This plate hangs the two front wheel modules of a 5 t indoor transport robot from its frame, and in a sideways emergency stop one module can push up with 30 kN. Measured from the plate's centre, the modules' slewing rings have their axes 340 mm to either side; each is 320 mm across and is held from above by twelve M12 screws on a 286 mm circle, the first 15° off the fore-and-aft line, while two welded webs, 25 mm thick and starting 55 mm fore and aft of centre, support the plate out to 175 mm. A post with a 34 mm rubber sleeve turns with each ring at radius 70 mm, points outboard at rest and must be stopped at ±135°; the top carries a sensor cover (three M5, two 5 mm dowels, 200 mm circle), an M12 lifting eye 140 mm outboard of each axis, and a strain sensor and cable saddles 160 mm inboard; 40 a year.

The case that sizes the plate is 30 kN at a ring axis, 165 mm beyond the webs' ends: 4.95 kNm. At 330 mm wide and 25 mm thick the section modulus is 34,400 mm³, so the stress is 144 MPa, comfortable in S355.

The outline is a long slot shape, laser-cut, that leaves 5 mm round each ring. Each ring sits in a recess of 320.1 mm, 2 mm deep. The recesses are milled after the webs are welded on, because welding pulls a flat plate out of true and the rings need flat seats. Four plain holes hold the plate down for that cut.

The post and its sleeve sweep out to 87 mm, so each well has a radius of 91 mm. Two 12 mm fingers are left standing in each well, offset so that the sleeve meets them at 135°. They cost only laser time and need no separate stop. Threads for the sensors and saddles are blind, from the top.

The model, in FreeCAD:

```python
"""Module plate."""

import math
import FreeCAD as App
import Part
from FreeCAD import Vector

MODULE_Y = 340
PLATE_T = 25
PLATE_W = 330
SEAT_DEEP = 2
EYE_OUT = 140  # a lifting eye beyond each swivel
GAUGE_IN = 160
GAUGE_PITCH = 50
RING_OD = 320
RING_OUTER_BC = 286
RING_SCREWS = 12
SWIVEL_SWING = 135
WELL_R, FINGER_W, FINGER_TIP = 91, 12, 60
BUFFER = (34, 16)
COVER_BC = 200
COVER_DOWEL = (5, 12)
CLIP_SCREWS = [(-9, 0), (9, 0)]
LOOP_HALF = 100
PITCH = {3: 0.5, 4: 0.7, 5: 0.8, 6: 1, 8: 1.25, 10: 1.5, 12: 1.75}
CLEAR = {3: 3.4, 4: 4.5, 5: 5.5, 6: 6.6, 8: 9, 10: 11, 12: 13.5}
CORE = {3: 2.5, 4: 3.3, 5: 4.2, 6: 5, 8: 6.8, 10: 8.5, 12: 10.2}
ORIGIN = [(0, 0)]


def bolt_circle(d, count, start=0, at=(0, 0)):
    turns = [math.radians(start + 360 * k / count) for k in range(count)]
    return [(at[0] + d / 2 * math.cos(a), at[1] + d / 2 * math.sin(a)) for a in turns]


def four(x, y, at=(0, 0)):
    return [(at[0] + sx * x, at[1] + sy * y) for sx in (-1, 1) for sy in (-1, 1)]


def drilled(shape, points, d, top, depth):
    return shape.cut([Part.makeCylinder(d / 2, depth, Vector(x, y, top - depth)) for x, y in points])


def tapped(shape, points, m, top, depth):
    """Blind thread; the core hole goes three pitches further."""
    shape = drilled(shape, points, m, top, depth)
    return drilled(shape, points, CORE[m], top, depth + 3 * PITCH[m])


def dowel_depth(dowel):
    """For half of the pin, which stands clear of the floor."""
    return dowel[1] / 2 + 2


def dowel_holes(shape, points, dowel, top):
    return drilled(shape, points, dowel[0], top, dowel_depth(dowel))


PLATE_CLAMP_HOLES, RING_SEAT = four(130, 150), RING_OD + 0.1
COVER_HOLES, COVER_DOWELS = bolt_circle(COVER_BC, 3, 90), bolt_circle(COVER_BC, 3, 30)[:2]
GAUGE_HOLES, LOOP_SADDLES = [(0, s * GAUGE_PITCH / 2 - GAUGE_IN) for s in (-1, 1)], [(s * LOOP_HALF, -GAUGE_IN) for s in (-1, 1)]
LOOP_SADDLE_HOLES = [(x, y + along) for x, y in LOOP_SADDLES for along, _ in CLIP_SCREWS]


def at_both_wells(points, y):
    """A pattern about the module at +y, and the same turned half round."""
    return [(s * u, s * (y + v)) for s in (-1, 1) for u, v in points]


def plate_holes(y):
    """The wells of two modules at +-y, and round them the holes for rings, sensor plates and lifting eyes."""
    return [at_both_wells(points, y) for points in (ORIGIN, bolt_circle(RING_OUTER_BC, RING_SCREWS, 15), COVER_HOLES, [(0, EYE_OUT)])]


def finger(at, side):
    """A finger with rounded corners, from its tip in the well out into the plate."""
    middle = side * (BUFFER[0] + FINGER_W) / 2
    bar = Part.makeBox(40, FINGER_W, PLATE_T, Vector(FINGER_TIP, middle - FINGER_W / 2, 0))
    bar = bar.makeFillet(3, [e for e in bar.Edges if e.BoundBox.ZLength > PLATE_T / 2])
    turn = App.Rotation(Vector(0, 0, 1), math.copysign(90, at[1]) + side * SWIVEL_SWING)
    return bar.transformed(App.Placement(Vector(at[0], at[1], 0), turn).toMatrix())


y = MODULE_Y
r = PLATE_W / 2

wells, rings, covers, eyes = plate_holes(y)
outline = Part.Wire([
    Part.LineSegment(Vector(r, -y, 0), Vector(r, y, 0)).toShape(),
    Part.Arc(Vector(r, y, 0), Vector(0, y + r, 0), Vector(-r, y, 0)).toShape(),
    Part.LineSegment(Vector(-r, y, 0), Vector(-r, -y, 0)).toShape(),
    Part.Arc(Vector(-r, -y, 0), Vector(0, -y - r, 0), Vector(r, -y, 0)).toShape(),
])
plate = Part.Face(outline).extrude(Vector(0, 0, PLATE_T))
for at in wells:
    well = Part.makeCylinder(WELL_R, PLATE_T, Vector(at[0], at[1], 0))
    for side in (-1, 1):
        well = well.cut(finger(at, side))
    plate = plate.cut(well)

plate = drilled(plate, wells, RING_SEAT, SEAT_DEEP, SEAT_DEEP)
plate = drilled(plate, rings, CLEAR[12], PLATE_T, PLATE_T)
plate = drilled(plate, eyes, 12, PLATE_T, PLATE_T)
plate = drilled(plate, PLATE_CLAMP_HOLES, CLEAR[6], PLATE_T, PLATE_T)  # hold it down for milling
plate = tapped(plate, covers, 5, PLATE_T, 11)
plate = dowel_holes(plate, at_both_wells(COVER_DOWELS, y), COVER_DOWEL, PLATE_T)
plate = tapped(plate, at_both_wells(GAUGE_HOLES, y), 6, PLATE_T, 11)
plate = tapped(plate, at_both_wells(LOOP_SADDLE_HOLES, y), 4, PLATE_T, 9)

result = plate.removeSplitter()
Part.show(result)
```
